Design the tread of a mecanum wheel's roller. Eight of them stand round the wheel, with their middles 24 mm from its axis and each turned 45 degrees to it. Together they must roll as a circle of 60 mm diameter, without a bump at the change from one to the next.

Each tread is fixed on a brass tube of 4 mm outside diameter. Rims on the tube leave 29 mm of length between them. The rims are 5.5 mm across and must stay free to touch the wheel's frame. A single roller may carry 12 N and has to grip smooth, hard floors indoors. With 32 in a robot and 1,000 robots a year, we need 32,000.

The 60 mm circle sets the shape. In the middle the roller must reach 30 - 24 = 6 mm from its own axis. At its ends, 14.5 mm away and turned 45 degrees, the circle asks for about 4 mm. An arc from 8 mm diameter at the ends to 12 mm in the middle meets both, and the wheel stays round within 0.05 mm. The end edges have a 0.5 mm radius.

Natural rubber of 80 Shore A grips a smooth floor; a softer grade would flatten more under 12 N. It is 4 mm thick at the crown and 2 mm at the ends.

At 32,000 a year the rubber is pressed and cured straight on the brass tube, over a coat of bonding agent, which saves gluing it on afterwards. The mould parts at the crown. From there the barrel narrows both ways, so it releases without added draft.

CAD program (OpenSCAD, mm):

```openscad
// Roller. Crowned so that the eight rollers together roll as a circle.

$fn = 96;

roller_d = 12;  // the wheel stays round within 0.05
roller_end_d = 8;
roller_l = 29;
roller_edge = 0.5;
core_d = 4;

half = roller_l / 2;
end = roller_end_d / 2;

// The crown is an arc through both ends and the middle.
rise = roller_d / 2 - end;
crown_r = (half * half + rise * rise) / (2 * rise);
crown_x = roller_d / 2 - crown_r;

// The edge rounding touches the crown at this angle.
edge_y = half - roller_edge;
edge_a = asin(edge_y / (crown_r - roller_edge));
edge_x = crown_x + (crown_r - roller_edge) * cos(edge_a);

crown_steps = 48;
edge_steps = 16;

function arc_point(x, y, r, a) = [x + r * cos(a), y + r * sin(a)];

module section() {
    polygon([
        [core_d / 2, -half],
        for (i = [0 : edge_steps])
            arc_point(edge_x, -edge_y, roller_edge, -90 + (90 - edge_a) * i / edge_steps),
        for (i = [1 : crown_steps - 1])
            arc_point(crown_x, 0, crown_r, edge_a * (2 * i / crown_steps - 1)),
        for (i = [0 : edge_steps])
            arc_point(edge_x, edge_y, roller_edge, edge_a + (90 - edge_a) * i / edge_steps),
        [core_d / 2, half]
    ]);
}

module roller() {
    rotate_extrude() section();
}

roller();
```
